Design the shaft of a short servo motor that drives a planetary reducer at one end and carries a brake and an encoder at the other. Stations run from the motor's mounting face, positive into the motor.

- Reducer's input gear: 8 mm keyed bore, from station -19.5 to -6.
- Bearings 6000 (10 × 26 × 8), from -1 to 7 and from 43 to 51.
- Magnet ring: bore 26, outside 33.8, from 12 to 30, glued on. It runs with a 0.6 mm air gap.
- Brake disc: 6 mm keyed bore, from 56 to 64, 0.25 N m.
- Encoder disc: 6 mm bore, from 83 to 93.
- Peak torque 0.67 N m, 4,200 rpm.
- The magnet ring, the rear bearing, the brake and the encoder are fitted from the encoder's end.
- 200 a year.

Everything has to slide on from an end, so the diameters fall both ways from a 29 mm collar. The collar is 2.5 mm thick and sets the magnet ring's place at station 12. Behind it the ring sits on 25.97 mm, which leaves a thin gap for glue.

A 13 mm shoulder stops each bearing on its inner ring. The two 10 mm seats are ground in one holding, because their run-out would go straight into the 0.6 mm air gap.

The ends are 8 and 6 mm, as the bought gear and discs require. Both have closed keyways for 2 × 2 × 8 keys. At the keyways the peak torque gives about 11 MPa of shear and the brake about 12 MPa, so C45 needs no hardening. It turns and grinds well, and the whole shaft, 113 mm long, comes from one bar.

The part in CadQuery (millimetres):

```python
"""Rotor shaft."""

import cadquery as cq

RUN = 0.03  # f7, the seat under the glued magnet ring
K5 = 0.006  # shafts in ball bearings
LEAD = 0.5  # lead-in chamfer
KEYWAY = {2: (1.2, 1), 4: (2.5, 1.8), 5: (3, 2.3), 6: (3.5, 2.8)}  # DIN 6885, by width: depth in the shaft, in the hub
B6000 = (10, 26, 8, 15.1)
STACK_L = 14
MAGNET_ID = 26
MAGNET_L = 18
MOTOR_L = 44
FRONT_BEARING = -1
STACK_AT = 14
REAR_BEARING = 43
SHIELD_T = 10
SHIELD_STEP = 2
SUN_D, SHAFT_START, SHAFT_SHOULDER, SHAFT_COLLAR, TAIL_D, SHAFT_END = 8, -19, 13, 29, 6, 94
MAGNET_AT, MAGNET_COLLAR = STACK_AT - (MAGNET_L - STACK_L) / 2, 2.5
BRAKE_AT = MOTOR_L + SHIELD_T + SHIELD_STEP
SUN_KEY, BRAKE_KEY = (2, 8, -12), (2, 8, BRAKE_AT + 4)


def steps(start, *runs):
    """Half the section of a turned shape from start along z; each run is (diameter, where it ends)."""
    points = [(0, start)]
    for d, end in runs:
        points += [(d / 2, points[-1][1]), (d / 2, end)]
    return cq.Workplane("XZ").polyline([*points, (0, points[-1][1])]).close()


def rims(piece, *circles):
    """The round edges about z that are given as (diameter, height)."""
    return piece.edges("%CIRCLE").filter(
        lambda e: any(abs(2 * e.radius() - d) < 0.2 and (e.Center() - cq.Vector(0, 0, z)).Length < 0.01 for d, z in circles)
    )


def shaft_keyway(d, key):
    """The closed seat of a DIN 6885 A key, on the +x side of a shaft along z."""
    width, length, at = key
    return (
        cq.Workplane("YZ")
        .workplane(offset=d / 2 - KEYWAY[width][0])
        .center(0, at)
        .slot2D(length, width, 90)
        .extrude(d)
    )


seat, front, rear = B6000[0] + K5, FRONT_BEARING + B6000[2], REAR_BEARING + B6000[2] + 1
magnet_end = MAGNET_AT + MAGNET_L + 1
shaft = steps(
    SHAFT_START,
    (SUN_D - 0.02, FRONT_BEARING - 1),
    (seat, front),
    (SHAFT_SHOULDER, MAGNET_AT - MAGNET_COLLAR),
    (SHAFT_COLLAR, MAGNET_AT),
    (MAGNET_ID - RUN, magnet_end),
    (SHAFT_SHOULDER, REAR_BEARING),
    (seat, rear),
    (TAIL_D - 0.02, SHAFT_END),
).revolve(360, (0, 0, 0), (0, 1, 0))
shaft = rims(
    shaft, (SUN_D, SHAFT_START), (seat, FRONT_BEARING - 1), (MAGNET_ID, magnet_end), (seat, rear), (TAIL_D, SHAFT_END)
).chamfer(LEAD)

result = shaft.cut(shaft_keyway(SUN_D, SUN_KEY)).cut(shaft_keyway(TAIL_D, BRAKE_KEY))
```
